Five status lamps shine from behind a router's painted steel front panel. Their windows need a clear filling that keeps dust out and spreads no light onto the panel's face.
- Zero is the middle window's centre, on the panel's outer face; mm. The panel is 1 thick.
- Windows: five in a row, 6 apart, each 3.5 wide and 1.4 high.
- Behind the panel a circuit board's edge begins 2.6 from the outer face, and a foam gasket begins 1.8 above the row's centre line.
- Along the row there is room for 23 to the left and 32 to the right.
- It goes in from the rear, before the panel is mounted, and must not stand out at the front.
- 3,000 a year; -40 to 65 °C.

One moulding fills all five windows, so there is one part to place and not five loose ones. Clear polycarbonate is tough enough for fingers and cable ends at the front.

A back bar, 32 × 3 mm and 1.2 mm thick, is glued to the panel's rear face. It ends 0.4 mm before the circuit board and 0.3 mm below the gasket.

Five blocks on the bar fill the windows and end flush with the panel. Each is 3.1 × 1.1 mm. That leaves 0.2 mm at each end and 0.15 mm above and below, room for paint in the windows and for shrinkage over the 24 mm between the outer blocks.

All blocks point the same way, so a plain two-part mould opens along them without slides.

The part in OpenSCAD (millimetres):

```openscad
// Status lens.

$fn = 96;

T = 1;
STATUS_PITCH = 6;
STATUS_SIZE = [3.5, 1.4];

eps = 0.01;

module lens() {
    translate([0, T + 1.2 / 2, 0])
        cube([5 * STATUS_PITCH + 2, 1.2, 3], center = true);
}

module windows() {
    size = [STATUS_SIZE[0] - 0.4, STATUS_SIZE[1] - 0.3];
    for (i = [-2:2])
        translate([i * STATUS_PITCH - size[0] / 2, 0, -size[1] / 2])
            cube([size[0], T + eps, size[1]]);
}

union() {
    lens();
    windows();
}
```
